Between neighbouring rings of a pipette's volume counter, this pinion turns the upper ring by a tenth each time the lower completes a turn, and locks it in between. It runs on a 1.5 mm steel pin 9.15 mm from the rings' axis, in a round recess of at least 6.8 mm; measured down from the plane between the rings, the upper ring has a 20-tooth gear of module 0.65 from -1.0 to -0.15 mm, and the lower one has two such teeth from 0 to 1.7 mm and a notched disc of 14.15 mm diameter from 0.9 to 1.7 mm, while drums of 15.4 mm close the space at -1.0 and 1.7 mm. It has only the friction of the rings to overcome, which a 1.3 N spring presses together, but must work after autoclaving at 121 °C; 20,000 are needed a year.

A tenth of a turn is two teeth of the 20-tooth gear, so with eight teeth the pinion makes a quarter turn per carry and always stops in the same attitude.

That attitude does the locking. Four teeth are 2.5 mm long and the four between them 1.5 mm. At rest two long teeth straddle the lower ring's disc and can't pass it. The tooth between them points at the rings' axis and reaches to 9.15 - 3.15 = 6.0 mm from it, inside the disc's radius of 7.08 mm. It therefore has to be short, and ends 0.3 mm before the disc.

The drums leave 2.7 mm, so the pinion has 0.2 mm of end play and needs no other stop.

The teeth are only 0.94 mm thick at the pitch circle. PEEK keeps them stiff and bears the steam, and its cost hardly counts in so small a piece. The bore is 1.6 mm, and all teeth start from one face, so they mould in one half.

CAD program (build123d, mm):

```python
"""Carry pinion. z runs down from its upper face, which lies 0.9 mm above the plane between the rings."""

import math
from build123d import *

MODULE = 0.65
PINION_TEETH = 8
PINION_L = (1.5, 2.5)
AXLE_D = 1.5
CUT = Mode.SUBTRACT


def polar(r, degrees):
    return r * math.cos(math.radians(degrees)), r * math.sin(math.radians(degrees))


def tooth(teeth):
    """One involute tooth along x, 20 degrees, slightly short, with backlash."""
    pitch, pressure = MODULE * teeth / 2, math.radians(20)
    base, tip, root = pitch * math.cos(pressure), pitch + 0.85 * MODULE, pitch - 1.4 * MODULE
    half = lambda r: math.degrees((math.pi * MODULE / 2 - 0.08) / (2 * pitch) + math.tan(pressure) - pressure - math.tan(a := math.acos(base / r)) + a)
    flanks = [[polar(r, side * half(r)) for r in (base, (base + tip) / 2, tip)] for side in (-1, 1)]
    feet = [polar(root, side * half(base)) for side in (-1, 1)]
    return Face(Wire([Edge.make_line(feet[0], flanks[0][0]), Edge.make_three_point_arc(*flanks[0]), Edge.make_line(flanks[0][2], flanks[1][2]),
                      Edge.make_three_point_arc(*flanks[1][::-1]), Edge.make_line(flanks[1][0], feet[1]), Edge.make_line(feet[1], feet[0])]))


with BuildPart() as pinion:
    for count, start, length in zip((PINION_TEETH, PINION_TEETH // 2), (0, 45), PINION_L):
        with BuildSketch():
            Circle(MODULE * (PINION_TEETH - 2.5) / 2)
            with PolarLocations(0, count, start):
                add(tooth(PINION_TEETH))
            Circle((AXLE_D + 0.1) / 2, mode=CUT)
        extrude(amount=length)

result = pinion.part
```
